The front lift of a tracked mower swings about one cross axis, and this part carries its two pivot pins through the hull, whose 6 mm side plates have their outer faces 192 mm each side of the centre plane and are bored 60.4 mm. Each pin is 30 mm in diameter, enters 25 mm deep and is held by an M12 screw that reaches 49 mm past the mouth of its seat; the arms' bush flanges start 242 mm from the centre plane and need about 1 mm of end float. The lift loads each pin with up to 23 kN, acting 255 mm from the centre plane, in mud and water, and 300 machines are built a year.

Both pins must share one axis, so I make one bar that passes right through the hull and turn a seat in each end. Two separate bosses would depend on the welder for their alignment.

The bar is 60 mm S355, which fits the plates' bores and welds to them. At 482 mm long, it ends 1 mm short of each bush flange.

The highest bending is at the hull plate, 63 mm inside the load: 23 kN × 63 mm = 1.45 kN m. With the M12 hole in its middle, the section modulus is 21.2 cm³, so the stress is 68 MPa.

Each end has a 30 mm seat, 25 deep, with 15 mm of wall round it. Behind that the M12 thread runs to 54 mm. The screw engages 24 mm of it, twice its diameter, and cannot bottom. Broken edges at the mouths lead the pins in.

The model, in FreeCAD:

```python
"""Pivot bar."""

import FreeCAD as App
import Part
from FreeCAD import Vector

LIFT_Y = 275
LIFT_T = 10
ARM_T = 20
ARM_OUT = LIFT_Y - LIFT_T
ARM_IN = ARM_OUT - ARM_T
PIVOT_D = 30
PIVOT_SEAT = 25
BUSH_FLANGE = 3
BOSS_D = 60
BOSS_THREAD = 54
BOSS_DEPTH = 60
END_FLOAT = 1
BOSS_Y = ARM_IN - BUSH_FLANGE - END_FLOAT


def turned(profile):
    """Revolves a profile of (radius, z) about the z axis."""
    points = [Vector(radius, 0, z) for radius, z in profile]
    face = Part.Face(Part.makePolygon(points + points[:1]))
    return face.revolve(Vector(0, 0, 0), Vector(0, 0, 1), 360)


def both_ends(half):
    return half + [(radius, -z) for radius, z in reversed(half)]


def make_pivot_bar():
    """Passes through both hull sides; a pin is screwed into each end."""
    r, a = BOSS_D / 2, PIVOT_D / 2
    end = [(r, 1), (r - 1, 0), (a + 1, 0), (a, 1), (a, PIVOT_SEAT), (6, PIVOT_SEAT), (6, BOSS_THREAD), (5.1, BOSS_THREAD), (5.1, BOSS_DEPTH), (0, BOSS_DEPTH)]
    return turned(both_ends([(radius, BOSS_Y - depth) for radius, depth in end]))


result = make_pivot_bar()
Part.show(result)
```
